- Plate under the left foot of a walking exoskeleton. It passes the weight from the heel block to four load cells: 1,800 N on one leg, centred up to 105 mm ahead of the ankle.
- Datum: on the top face, 7 mm outward of the ankle's centre; x outward, y to the rear along the foot, which is turned 5 degrees out.
- Heel block on top, its front edge at y = 62, M6 from below at (30.2, 69.3), (35.8, 133.1), (-31.6, 74.7), (-26, 138.5).
- Cells, 32 across, 14 high, M6 at (±42, -170) and (±36, 106); their tops lie 8 mm below the datum. The lower sole lies 24 mm below it.
- Heel cup: M4 at (0, 43), (-33.3, 32.5), (-54.5, 4.8).
- Circuit board below: M3 at (±28, -110).
- Cable grommet, 14 mm, at (-48.3, 78.2).
- Straps and a rubber skirt screw to the edge with M5; straps at y = -145 and -98.
- Room: 390 x 155 mm. The cells read wrongly if the plate bends much.
- 200 a year.

Stiffness decides this plate. I mill it from 7075-T6 plate: 10 mm thick, 373 mm long, 144 mm wide at the forefoot and 126 at the heel, then anodise it.

With the load 105 mm ahead of the ankle, the front cells take about 1,380 N, which bends the plate by some 320 Nm at the heel block's front edge. A keel underneath, 10 mm deep and up to 44 mm wide, makes that section about 4.3 times as stiff as the bare plate. It still clears the lower sole by 4 mm. Toward the toes it drops to 6 and then 3 mm, as the bending does, so the stress stays below 90 MPa.

The cells sit in recesses 2 mm deep. Twelve M5 threads in the edge hold straps and skirt.

Two of the M5 holes, one in each side, are at y = 13. At y = 10, the heel cup's M4 thread at (-54.5, 4.8) would break about half a millimetre into the end of the one on the foot's inner side. The 3 mm leave 2.5 mm of metal between the threads. I ask the skirt's designer to move the skirt's two holes there from y = 10 to the rear by the same 3 mm.

CAD program (build123d, mm):

```python
"""Left upper sole. z = 0 is the height of the ankle's centre, 105 above the datum on the top face."""

import math
from build123d import *

ANKLE_HEIGHT = 140
TOE_OUT, TOE_OUT_ABOUT = 5, 80
PITCH = {3: 0.5, 4: 0.7, 5: 0.8, 6: 1, 8: 1.25, 10: 1.5}
CORE = {3: 2.5, 4: 3.3, 5: 4.2, 6: 5, 8: 6.8, 10: 8.5}
CLEAR = {3: 3.4, 4: 4.5, 5: 5.5, 6: 6.6, 8: 9, 10: 11}
GROMMET_D = 14
FOOT_BOARD_HOLES = [(-28, 0), (28, 0)]
FOOT_BOARD_Y = -110
HEEL_BOLTS = [(x, y) for x in (-31, 31) for y in (72, 136)]
TREAD_T = 5
LOWER_SOLE_T = 6
CELL_T = 14
UPPER_SOLE_T = 10
CELL_Z = -ANKLE_HEIGHT + TREAD_T + LOWER_SOLE_T
SOLE_TOP = CELL_Z + CELL_T + UPPER_SOLE_T
SOLE_HALF, HEEL_SOLE_HALF = 72, 63
SOLE = [(48, -218, 36), (SOLE_HALF, -178, 30), (SOLE_HALF, -40, 200), (HEEL_SOLE_HALF, 60, 200), (HEEL_SOLE_HALF, 155, 20)]
CELLS, CELL_D = [(42, -170), (-42, -170), (36, 106), (-36, 106)], 32
CELL_PAD_T = 2
KEEL, KEEL_T, KEEL_STEPS = [(12, -64, 8), (22, -10, 60), (22, 56, 20), (15, 88, 20), (15, 146, 8)], 10, {-44: 3, -22: 6}  # under the upper sole, it carries the forefoot back to the heel block, and runs out in steps
TOE_STRAP_Y, INSTEP_STRAP_Y, SKIRT_SCREWS, FOOT_WIRE_HOLE = -145, -98, (90, 128), (-48, 74)
ARCH_SCREW_Y, TOE_SCREW_X = 13, 23  # at the arch, 2.5 of metal is left beside the heel cup's thread
CUP_Y, CUP_R, CUP_SCREWS = -15, 70, (90, 125, 160)
ORIGIN = [(0, 0)]
CUT = Mode.SUBTRACT


def polar(r, angle):
    return r * math.cos(math.radians(angle)), r * math.sin(math.radians(angle))


def outline(points):
    """A face through corners (x, y) or (x, y, radius)."""
    face = Face(Wire.make_polygon([p[:2] for p in points]))
    for x, y, r in (p for p in points if len(p) > 2):
        face = face.fillet_2d(r, [face.vertices().sort_by_distance((x, y, 0))[0]])
    return face if face.normal_at().Z > 0 else -face


def prism(shape, z0, z1, on=Plane.XY, mode=Mode.ADD):
    """Extrudes a face, or an outline's corners, between two heights over a plane."""
    face = outline(shape) if isinstance(shape, list) else shape
    extrude(on.offset(z0) * face, z1 - z0, dir=on.z_dir, mode=mode)


def rectangle(x0, x1, y0, y1, r=0):
    return [(x, y, r) if r else (x, y) for x, y in ((x0, y0), (x1, y0), (x1, y1), (x0, y1))]


def block(x0, x1, y0, y1, z0, z1, r=0, on=Plane.XY, mode=Mode.ADD):
    prism(rectangle(x0, x1, y0, y1, r), z0, z1, on, mode)


def rods(d, z0, z1, at=ORIGIN, on=Plane.XY):
    return [on * Solid.make_cylinder(d / 2, abs(z1 - z0), Plane((x, y, min(z0, z1)))) for x, y in at]


def bore(d, z0, z1, at=ORIGIN, on=Plane.XY):
    add(rods(d, z0, z1, at, on), mode=CUT)


def cone(d0, z0, d1, z1, at=ORIGIN, on=Plane.XY):
    add([on * Solid.make_cone(d0 / 2, d1 / 2, abs(z1 - z0), Plane((x, y, z0), z_dir=(0, 0, z1 - z0))) for x, y in at], mode=CUT)


def tap(m, mouth, end, at=ORIGIN, on=Plane.XY):
    """A blind thread, drilled three pitches deeper."""
    bore(m, mouth, end, at, on)
    bore(CORE[m], mouth, end + math.copysign(3 * PITCH[m], end - mouth), at, on)


def countersink(m, mouth, end, at=ORIGIN, on=Plane.XY):
    """For ISO 10642."""
    bore(CLEAR[m], mouth, end, at, on)
    cone(2.24 * m, mouth, CLEAR[m], mouth + math.copysign(2.24 * m - CLEAR[m], end - mouth) / 2, at, on)


SIDE_VIEW = Plane((0, 0, 0), (0, 1, 0), (1, 0, 0))  # (y, z), along x
SOLE_PLACE = Pos(0, TOE_OUT_ABOUT, 0) * Rot(0, 0, TOE_OUT) * Pos(0, -TOE_OUT_ABOUT, 0)
UPPER_SOLE_Z = SOLE_TOP - UPPER_SOLE_T
EDGE_Z = SOLE_TOP - UPPER_SOLE_T / 2
EDGE_SCREWS = [(SOLE_HALF, TOE_STRAP_Y), (SOLE_HALF, INSTEP_STRAP_Y), *((HEEL_SOLE_HALF, y) for y in SKIRT_SCREWS)]
ARCH_SLANT = math.degrees(math.atan2(SOLE_HALF - HEEL_SOLE_HALF, SOLE[3][1] - SOLE[2][1]))
ARCH_X = SOLE_HALF - (ARCH_SCREW_Y - SOLE[2][1]) * math.tan(math.radians(ARCH_SLANT))
RIM_SEATS = [Plane((s * x, y, EDGE_Z), (0, 0, 1), (*polar(1, 90 - s * turn), 0)) for s in (1, -1) for x, y, turn in ((ARCH_X, ARCH_SCREW_Y, 90 - ARCH_SLANT), (TOE_SCREW_X, SOLE[0][1], 180))]
CUP_HOLES = [(x, CUP_Y + y) for x, y in (polar(CUP_R - 12, a) for a in CUP_SCREWS)]
FOOT_BOARD_SCREWS = [(x, FOOT_BOARD_Y + y) for x, y in FOOT_BOARD_HOLES]


def on_sole(points):
    return [tuple((SOLE_PLACE.inverse() * Pos(x, y)).position)[:2] for x, y in points]


def sole(more=0):
    face = outline([*SOLE, *((-x, y, r) for x, y, r in reversed(SOLE))])
    return Face(face.outer_wire().offset_2d(more)) if more else face


with BuildPart() as part:
    prism(sole(), UPPER_SOLE_Z, SOLE_TOP)
    prism([*KEEL, *((-x, y, r) for x, y, r in reversed(KEEL))], UPPER_SOLE_Z - KEEL_T, UPPER_SOLE_Z)
    for y, deep in KEEL_STEPS.items():
        block(-SOLE_HALF, SOLE_HALF, KEEL[0][1] - 1, y, UPPER_SOLE_Z - KEEL_T, UPPER_SOLE_Z - deep, mode=CUT)
    bore(CELL_D + 4, UPPER_SOLE_Z - KEEL_T, UPPER_SOLE_Z + CELL_PAD_T, CELLS)
    countersink(6, SOLE_TOP, UPPER_SOLE_Z, CELLS)
    bore(CLEAR[6], UPPER_SOLE_Z, SOLE_TOP, on_sole(HEEL_BOLTS))
    bore(GROMMET_D, UPPER_SOLE_Z, SOLE_TOP, on_sole([FOOT_WIRE_HOLE]))
    tap(4, SOLE_TOP, UPPER_SOLE_Z, CUP_HOLES)
    bore(3, UPPER_SOLE_Z, SOLE_TOP, FOOT_BOARD_SCREWS)
    for x, y in EDGE_SCREWS:
        for s in (1, -1):
            tap(5, s * x, s * (x - 13), [(y, EDGE_Z)], SIDE_VIEW)
    for on in RIM_SEATS:
        tap(5, 0, -13, on=on)

result = part.part
```
